This is the lower half of a drone's motor pod. Datum: rotor axis on arm axis; x outward, depths downward.

- **Upper half:** 72 mm round, its face 0.7 mm above the axis, with M3 threads in 0.55 mm stops, on a 30.5 mm radius on the diagonals. The 1.6 mm gasket between must not be crushed below 1 mm.
- **Arm tube:** 30 mm, ending at x = -42, gripped between the halves. M3 screws come from above at x = -88 and -79, y = ±20.5.
- **Cable grommet:** in a 20 mm seat at x = -39.
- **Speed controller:** 50 x 32 x 9 mm, potted, centred, giving off about 20 W.
- **Lamp lens:** 30 mm wide, reaching 8 mm deep, in the outer end at x = 44.
- **Spray rod mount:** underneath, 37 mm across, four M3 screws at (±12.3, ±7.1). On some arms it is turned 60 or 120 degrees.
- Rotor lift 93 N; downwash, spray and hosing. 18,000 a year.

The controller's 20 W must leave through this part, so it is die-cast aluminium, painted. Walls are 2 mm. The controller is bonded to the floor, and thirteen fins, 2 mm thick and 5 mm high, stand in the air below it.

The rod mount's three positions share holes: six bosses on a 14.2 mm radius serve them all, and each mount uses four. The holes go through the floor, but the bonded controller covers them.

The neck is a half shell round the tube, stiffened by ribs and two hoops. The joint face lies 0.7 mm off the arm's axis. The gasket is thus pressed to 1.4 mm while the halves grip the tube. Raised stops round the four pod screws keep it from going below 1.1 mm.

A 2 mm hole drains the pod. Holes and threads are cut in a jig after casting.

CAD program (CadQuery, mm):

```python
"""Pod base. Built with its fins upward."""

import math
import cadquery as cq

ARM_COUNT, ARM_STEP = 6, 60
DRAFT = 1
CAST_DRAFT = 3
CLEAR = {3: 3.4, 4: 4.5}  # clearance holes by thread
COVER_WALL = 2.4
GROMMET_HOLE = 20
TUBE_D, TUBE_BORE = 30, 27
PLAY = 0.1
POD_D = 72
POD_WALL = 2
POD_BOTTOM = 15
FIN_TOP = 20
LAMP_END = 44
LAMP_W = 42
LAMP_BOTTOM = 13
LENS_W = 30
LENS_BOTTOM = 8
CLAMP_END, TUBE_END, CLAMP_D, CLAMP_W, CLAMP_GAP = -93, -42, 35, 48, 0.7
CLAMP_SCREWS, CLAMP_SCREW_Y, CLAMP_BOSS_H = (-88, -79), 20.5, 7
CLAMP_RIBS = range(-71, -40, 5)
CLAMP_HOOPS = (-46, -41)
FIN_PITCH, FIN_T = 5, 2
POD_SCREW_R = 30.5
MOUNT_SCREW_R = 14.2
POD_STOP_D = 6
POD_NIP = 0.3
POD_WAY_D, POD_GROMMET_X, DRAIN_AT, DRAIN_D = 24.6, -39, (2.5, 24), 2


def tan(angle):
    return math.tan(math.radians(angle))


def circle_of(radius, count, start=0):
    angles = [math.radians(start + 360 * k / count) for k in range(count)]
    return [(radius * math.cos(a), radius * math.sin(a)) for a in angles]


def oblong(x0, x1, y0, y1):
    return [(x0, y0), (x1, y0), (x1, y1), (x0, y1)]


def both_sides(half):
    return [*half, *((-x, y) for x, y in reversed(half))]


def drafted(points, height, slope, radius=0):
    """The outline extruded from z = 0, with its sides leaning in by slope degrees."""
    sketch = cq.Sketch().polygon([*points, points[0]])
    if radius:
        sketch = sketch.vertices().fillet(radius).reset()
    return cq.Workplane("XY").placeSketch(sketch).extrude(height, taper=slope)


def pegs(points, z, d, length, slope, way=1):
    """A round boss from each point, up or down from z, narrowing by slope degrees."""
    cone = cq.Solid.makeCone(
        d / 2, d / 2 - length * tan(slope), length, cq.Vector(0, 0, z), cq.Vector(0, 0, way)
    )
    return cq.Workplane("XY").pushPoints(points).eachpoint(lambda loc: cone.moved(loc))


def holes(points, d, depth):
    return cq.Workplane("XY").pushPoints(points).circle(d / 2).extrude(depth)


def spun(profile):
    """A profile of (diameter, place along the X axis) revolved."""
    return (
        cq.Workplane("XY")
        .polyline([(along, d / 2) for d, along in profile])
        .close()
        .revolve(360, (0, 0), (1, 0))
    )


POD_SCREWS = circle_of(POD_SCREW_R, 4, 45)
CLAMP_SCREW_PLACES = [(x, side * CLAMP_SCREW_Y) for x in CLAMP_SCREWS for side in (1, -1)]
MOUNT_BOSSES = circle_of(MOUNT_SCREW_R, ARM_COUNT, ARM_STEP / 2)  # a rod's mount takes four of the six
POD_FLANGE = [
    (CLAMP_END + 0.5, -CLAMP_W / 2),
    (-52, -CLAMP_W / 2),
    (-20, -29),
    (-20, 29),
    (-52, CLAMP_W / 2),
    (CLAMP_END + 0.5, CLAMP_W / 2),
]
GROMMET_SEAT = [
    (POD_WAY_D, POD_GROMMET_X + COVER_WALL + 0.3),
    (GROMMET_HOLE, POD_GROMMET_X + COVER_WALL),
    (GROMMET_HOLE, POD_GROMMET_X),
    (POD_WAY_D, POD_GROMMET_X - 0.3),
]
POD_WAY = [
    (0, -25),
    (POD_WAY_D, -25),
    *GROMMET_SEAT,
    (TUBE_BORE, TUBE_END),
    (TUBE_D, TUBE_END),
    (TUBE_D, CLAMP_END + 0.8),
    (TUBE_D + 1.6, CLAMP_END),
    (0, CLAMP_END),
]


def pod_room(height, lamp):
    """The hollow of a pod half: controller bay, lamp bay, cable way and tube seat."""
    room = pegs([(0, 0)], 0, POD_D - 2 * POD_WALL, height - POD_WALL, CAST_DRAFT).edges(">Z").fillet(1)
    pillar = drafted(oblong(POD_SCREW_R - 3.2, POD_D, -3.2, 3.2), height, -CAST_DRAFT / 2, radius=3)
    for k in range(4):
        room = room.cut(pillar.rotate((0, 0, 0), (0, 0, 1), 45 + 90 * k))
    bay = oblong(20, LAMP_END - POD_WALL, 4 - LAMP_W / 2, LAMP_W / 2 - 4)
    return room.union(drafted(bay, lamp - POD_WALL, CAST_DRAFT)).union(spun(POD_WAY))


def lens_notch(depth):
    notch = oblong(LAMP_END - 5, LAMP_END + 2, -LENS_W / 2 - 0.5, LENS_W / 2 + 0.5)
    return drafted(notch, depth + PLAY, CAST_DRAFT)


def clamp_neck():
    neck = spun([
        (0, -30),
        (CLAMP_D - 6, -30),
        (CLAMP_D, -37),
        (CLAMP_D, CLAMP_END + 0.6),
        (CLAMP_D - 2, CLAMP_END),
        (0, CLAMP_END),
    ])
    for x in CLAMP_HOOPS:
        neck = neck.union(
            spun([(TUBE_D, x - 1.2), (CLAMP_D + 2.4, x - 0.7), (CLAMP_D + 2.4, x + 0.7), (TUBE_D, x + 1.2)])
        )
    rib_limit = (
        cq.Workplane("YZ", origin=(CLAMP_END, 0, 0))
        .polyline(both_sides([(CLAMP_W / 2, 0), (CLAMP_W / 2, 4), (10, 13.5)]))
        .close()
        .extrude(-CLAMP_END)
    )
    ribs = (
        cq.Workplane("XY")
        .pushPoints([(x, 0) for x in CLAMP_RIBS])
        .rect(2.6, CLAMP_W - 1)
        .extrude(14, taper=2)
        .intersect(rib_limit)
    )
    return (
        neck.union(drafted(POD_FLANGE, 3, CAST_DRAFT, radius=4))
        .union(pegs(CLAMP_SCREW_PLACES, 0, 8, CLAMP_BOSS_H, CAST_DRAFT))
        .union(ribs)
    )


def pod_half(height, lamp, lens):
    """What both halves of the pod share; z = 0 is the middle of the gap that lets them clamp the tube."""
    below = cq.Workplane("XY").box(200, 100, 40, centered=(True, True, False)).translate((0, 0, CLAMP_GAP - 40))
    return (
        pegs([(0, 0)], 0, POD_D, height, CAST_DRAFT / 2)
        .edges(">Z")
        .fillet(1)
        .union(drafted(oblong(18, LAMP_END, -LAMP_W / 2, LAMP_W / 2), lamp, CAST_DRAFT, radius=4))
        .union(drafted(oblong(-8, 8, -POD_D / 2, POD_D / 2), 2.5, DRAFT))
        .union(clamp_neck())
        .cut(pod_room(height, lamp))
        .cut(lens_notch(lens))
        .cut(below)
        .union(pegs(POD_SCREWS, CLAMP_GAP, POD_STOP_D, CLAMP_GAP - POD_NIP / 2, CAST_DRAFT, way=-1))
    )


fins = (
    cq.Workplane("XY", origin=(0, 0, POD_BOTTOM - 1))
    .rarray(FIN_PITCH, 1, 13, 1)
    .rect(FIN_T, POD_D)
    .extrude(FIN_TOP - POD_BOTTOM + 1, taper=CAST_DRAFT)
    .intersect(pegs([(0, 0)], POD_BOTTOM - 1, POD_D - 3, FIN_TOP, 25))
    .cut(pegs(POD_SCREWS, POD_BOTTOM - 1, 9.6, FIN_TOP, -CAST_DRAFT))
)

result = (
    pod_half(POD_BOTTOM, LAMP_BOTTOM, LENS_BOTTOM)
    .union(fins)
    .union(pegs(MOUNT_BOSSES, POD_BOTTOM, 10, FIN_TOP - POD_BOTTOM, CAST_DRAFT))
    .cut(holes(POD_SCREWS, CLEAR[3], POD_BOTTOM))
    .cut(holes(CLAMP_SCREW_PLACES, 3, CLAMP_BOSS_H))
    .cut(holes(MOUNT_BOSSES, 3, FIN_TOP))
    .cut(holes([DRAIN_AT], DRAIN_D, FIN_TOP))
)
```
